The upper arm of a surgical microscope stand holds 43 kg at its tip. Datum: elbow axis, x forward, z up.

- Elbow: a 25 mm shaft in two 47 × 12 bearings, faces at ±28.5. The arm turns in a fork 62 mm wide.
- Tip, x 1,120: same shaft and bearings. A 12 mm stop pin sits 46 above this axis.
- Tail, x −260: a rod end with a 21 mm wide ball, on a 16 mm pin. It pulls up to 3.4 kN.
- A conduit spigot, 40 mm, enters from one side at x −142, z 29.
- A 30 mm rod runs alongside, its centre 50 from the mid-plane and 150 above the pivots.

Cables pass inside from tail to tip. Staff stand below, so from x 470 to 650 keep the underside at least 120 above the pivots. 200 a year.

Cables inside and headroom below lead to a hollow, arched beam. I sand cast it in A356 round cores.

The underside rises to 138 mm above the pivots. The section is a full oval, at most 62 mm wide, which clears the rod alongside by 4 mm. Walls are 6 mm. About 150 mm ahead of the elbow the load gives 43 × 9.81 × 0.97 = 409 N m. Over roughly 25,000 mm³ that is 16 N/mm².

Both pivots are solid lugs, 58 mm wide, with bearing seats bored from each side. The tail ends in two solid cheeks 22 mm apart. Each bears on 11.5 mm of pin, so 3.4 kN presses with about 9 N/mm².

Openings 34 mm wide under the tail, beside the elbow and near the tip let the cores out, then the rod and cables through.

The model, in FreeCAD:

```python
"""Top arm."""

import math

import FreeCAD as App
import Part
from FreeCAD import Vector


def polar(radius, angle, centre=(0, 0)):
    return Vector(centre[0] + radius * math.cos(math.radians(angle)), centre[1] + radius * math.sin(math.radians(angle)), 0)


TOP_LENGTH, TAIL = 1120, 260
LEAD_IN = 0.5
CAST_DRAFT = 1.5
TIGHT = 0.02
PIVOT_BEARING = (25, 47, 12)
BIG_PIN = 12
REAR_PIN = 16
ARCH = [(-308, -22, 36, 25), (-245, -24, 60, 27), (-140, -5, 112, 28), (-60, -6, 136, 28), (0, 14, 146, 28), (60, 56, 156, 28), (150, 92, 170, 29), (290, 122, 192, 31),
        (470, 138, 207, 31), (650, 138, 203, 31), (795, 120, 185, 30), (970, 86, 156, 29), (1075, 54, 132, 28), (1152, 36, 108, 27)]
ARCH_WALL, ARCH_FULL, LUG_HALF = 6, 4.5, 28.5
ELBOW_LUG, TIP_LUG = [(0, 0, 42), (-20, 22, 30)], [(TOP_LENGTH, 0, 38), (TOP_LENGTH - 2, 48, 32)]
HOSE_PORT, ARCH_WINDOW = (-142, 29), 17
TIP_STOP = 46
TAIL_CHEEK, TAIL_GAP, TAIL_PIN_HALF = [(-TAIL, 0, 30), (-TAIL + 48, 42, 24)], 22, 22.5  # the solid cheeks on both sides of the rod's eye
WAYS = {"y": Vector(0, 1, 0), "z": Vector(0, 0, 1)}


def level(axis, at):
    """The placement of a profile square to an axis: (x, z) for y, (x, y) for z."""
    turn = App.Rotation(Vector(1, 0, 0), 90 if axis == "y" else 0)
    return App.Placement(WAYS[axis] * at, turn)


def belt(circles, axis, at, inset=0):
    """The wire of a belt round these circles (u, v, radius), anticlockwise."""
    circles = [(u, v, r - inset) for u, v, r in circles]
    normals = [math.degrees(math.atan2(b[1] - a[1], b[0] - a[0]) - math.acos((a[2] - b[2]) / math.dist(a[:2], b[:2]))) for a, b in zip(circles, circles[1:] + circles[:1])]
    edges = []
    for k, (u, v, r) in enumerate(circles):
        sweep = (normals[k] - normals[k - 1]) % 360
        ahead = circles[(k + 1) % len(circles)]
        edges.append(Part.Arc(*[polar(r, normals[k - 1] + sweep * f, (u, v)) for f in (0, 0.5, 1)]).toShape())
        edges.append(Part.LineSegment(polar(r, normals[k], (u, v)), polar(ahead[2], normals[k], ahead)).toShape())
    return Part.Wire(edges).transformed(level(axis, at).toMatrix())


def corners(us, vs, radius):
    """The four corner circles of a rounded rectangle."""
    return [(us[0] + radius, vs[0] + radius, radius), (us[1] - radius, vs[0] + radius, radius), (us[1] - radius, vs[1] - radius, radius), (us[0] + radius, vs[1] - radius, radius)]


def about(size, middle=0):
    return middle - size / 2, middle + size / 2


def pad(circles, axis, start, end, inset=0):
    return Part.Face(belt(circles, axis, start, inset)).extrude(WAYS[axis] * (end - start))


def drafted(circles, start, end, draft=CAST_DRAFT, inset=0):
    """A solid along y that narrows from start to end."""
    lean = abs(end - start) * math.tan(math.radians(draft))
    return Part.makeLoft([belt(circles, "y", start, inset), belt(circles, "y", end, inset + lean)], True, True)


def hole(d, point, start, end):
    """The cutter of a hole along y."""
    return Part.makeCylinder(d / 2, abs(end - start), Vector(point[0], start, point[1]), Vector(0, end - start, 0))


def bearing_seat(outer, point, start, end):
    """The cutters of a bearing seat with its lead-in."""
    d = outer - TIGHT
    lead_in = Part.makeCone(d / 2 + LEAD_IN, d / 2, LEAD_IN, Vector(point[0], start, point[1]), Vector(0, end - start, 0))
    return [hole(d, point, start, end), lead_in]


def spline(points, first, last):
    """The cubic spline through points at parameters 0, 1, 2..., with these derivatives at its ends."""
    n = len(points) - 1
    poles = [points[0], points[0] + first * (1 / 3), *points[1:-1], points[-1] - last * (1 / 3), points[-1]]
    ratios = [0] * len(poles)
    for j in range(2, n + 1):
        before, after = 1 / 4 if j == 2 else 1 / 6, 1 / 4 if j == n else 1 / 6
        pivot = 1 - before - after - before * ratios[j - 1]
        ratios[j] = after / pivot
        poles[j] = (poles[j] - poles[j - 1] * before) * (1 / pivot)
    for j in range(n, 1, -1):
        poles[j] = poles[j] - poles[j + 1] * ratios[j]
    curve = Part.BSplineCurve()
    curve.buildFromPolesMultsKnots(poles, [4] + [1] * (n - 1) + [4], [float(k) for k in range(n + 1)], False, 3)
    return curve.toShape()


def arch_section(x, low, high, half):
    """A full oval across x, whose flanks lean in from y = 0 for draft."""
    turns = [k * math.pi / 400 for k in range(401)]
    lean, edges = half * math.tan(math.radians(2 * CAST_DRAFT)), []
    for way in (1, -1):
        rise = [math.sin(t) ** (2 / ARCH_FULL) if 0 < k < 400 else 0 for k, t in enumerate(turns)]
        fine = [Vector(x, way * half * r, (low + high) / 2 + ((high - low) / 2 - lean * r) * math.copysign(abs(math.cos(t)) ** (2 / ARCH_FULL), math.cos(t))) for t, r in zip(turns, rise)]
        run = [0]
        for a, b in zip(fine, fine[1:]):
            run.append(run[-1] + (b - a).Length)
        points = [fine[0]]
        for k in range(1, 12):
            s = run[-1] * k / 12
            i = sum(r <= s for r in run) - 1
            points.append(fine[i] + (fine[i + 1] - fine[i]) * ((s - run[i]) / (run[i + 1] - run[i])))
        points.append(fine[-1])
        size = run[-1] / 12 / math.hypot(half, lean)
        edges.append(spline(points, *[Vector(0, out * way * half, -lean) * size for out in (1, -1)]))
    return Part.Wire(edges)


def even(rows, count):
    """Rows at even steps, on curves that pass through the given ones and never overshoot them."""
    steps = [math.hypot(b[0] - a[0], max(abs(v - u) for u, v in zip(a[1:], b[1:]))) for a, b in zip(rows, rows[1:])]
    rates = [[(v - u) / h for u, v in zip(a, b)] for a, b, h in zip(rows, rows[1:], steps)]
    slopes = [rates[0], *([2 * p * q / (p + q) if p * q > 0 else 0 for p, q in zip(a, b)] for a, b in zip(rates, rates[1:])), rates[-1]]
    out = []
    for i in range(count):
        s, k = i * sum(steps) / (count - 1), 0
        while k < len(steps) - 1 and s > steps[k]:
            s, k = s - steps[k], k + 1
        t, h = s / steps[k], steps[k]
        out.append([(1 + 2 * t) * (1 - t) ** 2 * a + t * (1 - t) ** 2 * h * p + t * t * (3 - 2 * t) * b + t * t * (t - 1) * h * q for a, b, p, q in zip(rows[k], rows[k + 1], slopes[k], slopes[k + 1])])
    return out


def arch_body(wall=0):
    """The top arm's lofted body with round ends; with a wall, the room inside it."""
    rows = []
    for k, (x, low, high, half) in enumerate(ARCH):
        before, after = ARCH[max(k - 1, 0)], ARCH[min(k + 1, len(ARCH) - 1)]
        below, above = (wall * math.hypot(1, (after[i] - before[i]) / (after[0] - before[0])) for i in (1, 2))
        rows.append((x, low + below, high - above, half - wall))
    ends = []
    for (x, low, high, half), way in ((rows[0], 1), (rows[-1], -1)):
        middle, radius = (low + high) / 2, (high - low) / 2
        ends.append([(x + way * (wall + radius * (1 - math.sqrt(1 - f * f))), middle - radius * f, middle + radius * f, half * (0.6 + 0.4 * f)) for f in (0.3, 0.6, 0.85, 1)])
    sections = [arch_section(*row) for row in even(ends[0] + rows[1:-1] + ends[1][::-1], 64)]
    return Part.makeLoft(sections, True, False, False, 8)


def both_ways(circles, half):
    return drafted(circles, 0, -half).fuse(drafted(circles, 0, half)).removeSplitter()


TAIL_AT, TIP_AT = (-TAIL, 0), (TOP_LENGTH, 0)


def top_casting():
    return arch_body().multiFuse([both_ways(lug, LUG_HALF + 0.5) for lug in (ELBOW_LUG, TIP_LUG)])


def top_core():
    """The room in the arch, open below for the rear rod, the looms and the head's cables."""
    core = arch_body(ARCH_WALL)
    for lug in (ELBOW_LUG, TIP_LUG):
        core = core.cut(pad(lug, "y", -40, 40, 3))
    for xs, zs in (((-312, -196), (-40, -8)), ((-168, -76), (-30, 20)), ((TOP_LENGTH - 96, TOP_LENGTH - 42), (30, 90))):
        core = core.fuse(pad(corners(xs, about(2 * ARCH_WINDOW), 8), "z", *zs))
    for way in (-1, 1):
        core = core.cut(drafted(TAIL_CHEEK, way * 30, way * TAIL_GAP / 2, 30, -8))
    return core


_, outer, width = PIVOT_BEARING
part = top_casting().cut(top_core())

cutters = []
for centre in ((0, 0), TIP_AT):
    cutters.append(hole(outer - 6, centre, -40, 40))
    for way in (-1, 1):
        cutters += bearing_seat(outer, centre, way * (LUG_HALF + 0.5), way * (LUG_HALF - width))
cutters.append(hole(REAR_PIN, TAIL_AT, -40, 40))
for way in (-1, 1):
    cutters.append(hole(25, TAIL_AT, way * 40, way * TAIL_PIN_HALF))
cutters.append(hole(40, HOSE_PORT, -40, -12))
cutters.append(hole(BIG_PIN, (TOP_LENGTH, TIP_STOP), -LUG_HALF - 0.5, 14.5 - LUG_HALF))  # the pin that stops the arm's rise and fall
for cutter in cutters:
    part = part.cut(cutter)

result = part.removeSplitter()
Part.show(result)
```
